This panel closes the back of a shaker's base and holds its sockets. Positions are from the machine's middle, right being positive seen from the front, and from the base plate's top.
- End caps of the base take screws at (±294.5, 86.5) and (±298.5, 8) mm. They stand against the panel's inside beyond ±285.5 mm, up to 96 mm.
- Mains inlet, 120 V: snaps into a 47.5 × 28 mm opening at (215, 66); its latches grip 1.5 mm behind its flange.
- Nine-pin serial socket: 33 × 15 mm opening at (−150, 18).
- A 150 W power supply, 159 mm wide, stands 11.5 mm inside, centred at 45 mm, and needs air.
- An earth lead ends inside at (160, 33).
- Height available: −20 to 97 mm. Beyond ±289 mm the deck lies above 96 mm.
- Plugs are pushed in and pulled out by hand.
- Fingers must not reach live parts (IEC 61010-1).
- Yearly need: 400.

Almost everything here is a hole in a flat face, so the part is cut by laser from aluminium 5052-H32 and folded once, with no tool of its own. The sheet is 1.52 mm, which the inlet's latches can grip.

A panel 611 mm wide in such thin sheet would give when a plug is pushed in. Its top edge is therefore folded forward by 15.5 mm, 30 mm above the inlet's centre. The fold stops at ±280.5 mm, 5 mm short of the end cap and 8.5 mm short of the deck on each side.

Thirteen upright slots, 50 mm high, ventilate the power supply. They spread over 148 mm, within its width, and pass about 2,500 mm² of air. At 4 mm wide they keep fingers out.

A 4 mm hole takes a pressed-in earth stud, because a metal panel that carries the mains inlet must be earthed. Four 4.5 mm holes match the end caps' screws.

CAD program (FreeCAD, mm):

```python
"""Socket panel, in its place in the machine: x runs from the middle, and z = 0 lies 32 mm below the base plate's top."""

import math

import FreeCAD as App
import Part
from FreeCAD import Vector

THIN = 1.52
M4_CLEAR = 4.5
REAR = 342
NOSE_X = 337.5
PLINTH, PLINTH_Z, CHASSIS_TOP, BASE_TOP = 32, 12, 32, 128
PORTS = [(43, 118.5), (39, 40)]
BOARD_T = 1.6
MAIN_AT = (-170, 298)
MAIN_LIFT = 10
SERIAL_AT = (20, 33.9)
SUPPLY_AT = (45, 282)
INLET_AT, INLET = (215, 98), (47.5, 28)
PANEL_EARTH_AT = (160, 65)
SIDES = (-1, 1)
CAP_SCREWS = [(s * (NOSE_X - u), z) for s in SIDES for u, z in PORTS]


def line(a, b):
    return Part.LineSegment(a, b).toShape()


def arc(a, b, c):
    return Part.Arc(a, b, c).toShape()


def opening(x, z, width, height):
    """A rectangular cutter through the panel, centred on x and z."""
    return Part.makeBox(width, THIN, height, Vector(x - width / 2, REAR, z - height / 2))


def slot(x, z, length, width):
    """An upright slot cutter through the panel, centred on x and z."""
    r = width / 2
    h = length / 2 - r
    a, b = Vector(x - r, REAR, z - h), Vector(x + r, REAR, z - h)
    c, d = Vector(x + r, REAR, z + h), Vector(x - r, REAR, z + h)
    wire = Part.Wire([
        arc(a, Vector(x, REAR, z - h - r), b),
        line(b, c),
        arc(c, Vector(x, REAR, z + h + r), d),
        line(d, a),
    ])
    return Part.Face(wire).extrude(Vector(0, THIN, 0))


def holes(points, d, depth=8):
    return [Part.makeCylinder(d / 2, depth, Vector(x, REAR, z), Vector(0, 1, 0)) for x, z in points]


half = NOSE_X - PLINTH
panel = Part.makeBox(2 * half, THIN, BASE_TOP - 2 * THIN - PLINTH_Z, Vector(-half, REAR, PLINTH_Z))

# top flange, with an inside bend radius of THIN
x0 = 25 - half
yc, zc = REAR - THIN, BASE_TOP - 2 * THIN
k = math.sqrt(0.5)
p1 = Vector(x0, REAR + THIN, BASE_TOP - 10)
p2 = Vector(x0, REAR + THIN, zc)
p3 = Vector(x0, yc, BASE_TOP)
p4 = Vector(x0, REAR - 14, BASE_TOP)
p5 = Vector(x0, REAR - 14, BASE_TOP - THIN)
p6 = Vector(x0, yc, BASE_TOP - THIN)
p7 = Vector(x0, REAR, zc)
p8 = Vector(x0, REAR, BASE_TOP - 10)
section = Part.Wire([
    line(p1, p2),
    arc(p2, Vector(x0, yc + 2 * THIN * k, zc + 2 * THIN * k), p3),
    line(p3, p4),
    line(p4, p5),
    line(p5, p6),
    arc(p6, Vector(x0, yc + THIN * k, zc + THIN * k), p7),
    line(p7, p8),
    line(p8, p1),
])
flange = Part.Face(section).extrude(Vector(2 * (half - 25), 0, 0))
panel = panel.fuse(flange).removeSplitter()

cutters = [opening(*INLET_AT, *INLET)]
serial = opening(MAIN_AT[0] + SERIAL_AT[0], CHASSIS_TOP + MAIN_LIFT + BOARD_T + 6.3, 33, 15)  # nine-pin D-sub
corners = [e for e in serial.Edges if abs(e.BoundBox.YLength - THIN) < 0.01]
cutters.append(serial.makeFillet(2, corners))
cutters += [slot(SUPPLY_AT[0] + 12 * i, 75, 50, 4) for i in range(-6, 7)]
cutters += holes(CAP_SCREWS, M4_CLEAR)
cutters += holes([PANEL_EARTH_AT], 4)

result = panel.cut(cutters).removeSplitter()
Part.show(result)
```
